This cover plate lies on the shelf that holds a robot arm's lower shoulder bearing. Sizes are from the shoulder axis, with z = 0 at the shelf's flat top.

- **Below:** a sheet band round the shelf ends at z = 0. It starts at x = -36.5, has outer sides at y = ±65 and a half-round nose of 65 mm radius.
- **Behind:** the housing's side walls end at x = -36.8, with inner faces at y = ±63.8. Raised stops on the shelf begin at x = -47.
- **On the axis:** a 30 mm collar turns with the arm, above a bearing of 47 mm outside diameter whose top lies 0.8 mm below z = 0.
- **Above:** the arm sweeps ±90°, 4.2 mm over z = 0. Two bumpers, 1.7 mm over z = 0, reach forwards to x = -45.5 at y = ±48.5 to ±63.5.
- **Duty:** no working load; dropped screws and dust.
- **Number:** 300 a year.

With the arm passing 4.2 mm overhead, the plate has to be thin and flat, with no screw heads. I use 1.2 mm DC01 steel, which leaves 3 mm under the arm and 0.5 mm under the bumpers, and weld it to the band; both are powder-coated together.

The outline follows the band's outside, 130 mm wide with the 65 mm nose. Behind x = -36.5 it steps in to 127 mm, so that a tongue slips between the side walls with 0.3 mm a side. The tongue runs back to x = -46.5, 0.5 mm short of the stops, and covers the bare shelf there.

The hole is 40 mm. That leaves 5 mm all round the turning collar, yet covers the outer 3.5 mm of the bearing. Everything is one laser-cut contour and one hole, with no bends.

CAD program (build123d, mm):

```python
"""Shelf top. Heights here are above the bench, with the lift down: the shelf's flat top, z = 0 in the brief, is at 252.8."""

import math
from build123d import *

SKIN = 1.2
FIT = 0.3
SEAM = 0.3
NOSE = 65
INSIDE = NOSE - SKIN - FIT
SLOT_X = -36.8
SHELF_TOP = 254
SHELF_COVER_X = -46.5
CUT = Mode.SUBTRACT
ON_BASE = (Align.CENTER, Align.CENTER, Align.MIN)


def contour(corners):
    """A closed wire through corners (u, v), or (u, v, radius) where they are rounded."""
    spans = []
    for before, corner, after in zip([corners[-1], *corners], corners, [*corners[1:], corners[0]]):
        point = Vector(*corner[:2])
        back, on = (Vector(*before[:2]) - point).normalized(), (Vector(*after[:2]) - point).normalized()
        radius, half = corner[2] if len(corner) > 2 else 0, math.radians(back.get_angle(on)) / 2
        leg = radius / math.tan(half)
        spans.append((point + back * leg, point + (back + on).normalized() * (radius / math.sin(half) - radius), point + on * leg) if radius else (point,))
    edges = []
    for span, following in zip(spans, [*spans[1:], spans[0]]):
        if len(span) == 3:
            edges.append(Edge.make_three_point_arc(*span))
        if (following[0] - span[-1]).length > 1e-6:
            edges.append(Edge.make_line(span[-1], following[0]))
    return Wire(edges)


def outline(*corners):
    face = Face(contour(list(corners)))
    return face if face.normal_at().Z > 0 else -face


def both_sides(*corners):
    """Corners on the -y side, from back to front, and their twins from front to back."""
    return [*corners, *[(c[0], -c[1], *c[2:]) for c in corners[::-1] if c[1]]]


def pad(sketch, start, end, mode=Mode.ADD, plane=Plane.XY):
    """Extrudes a sketch between two heights above a plane."""
    extrude(plane.offset(start) * sketch, amount=end - start, dir=plane.z_dir, mode=mode)


def discs(diameter, start, end, centres=((0, 0),), mode=Mode.ADD, plane=Plane.XY):
    with Locations(*[Location(plane) * Location((u, v, min(start, end))) for u, v in centres]):
        Cylinder(diameter / 2, abs(end - start), align=ON_BASE, mode=mode)


with BuildPart() as top:
    pad(outline(*both_sides((SHELF_COVER_X, -INSIDE), (SLOT_X + SEAM, -INSIDE), (SLOT_X + SEAM, -NOSE), (NOSE, -NOSE, NOSE))), SHELF_TOP - SKIN, SHELF_TOP)
    discs(40, SHELF_TOP - SKIN, SHELF_TOP, mode=CUT)

result = top.part
```
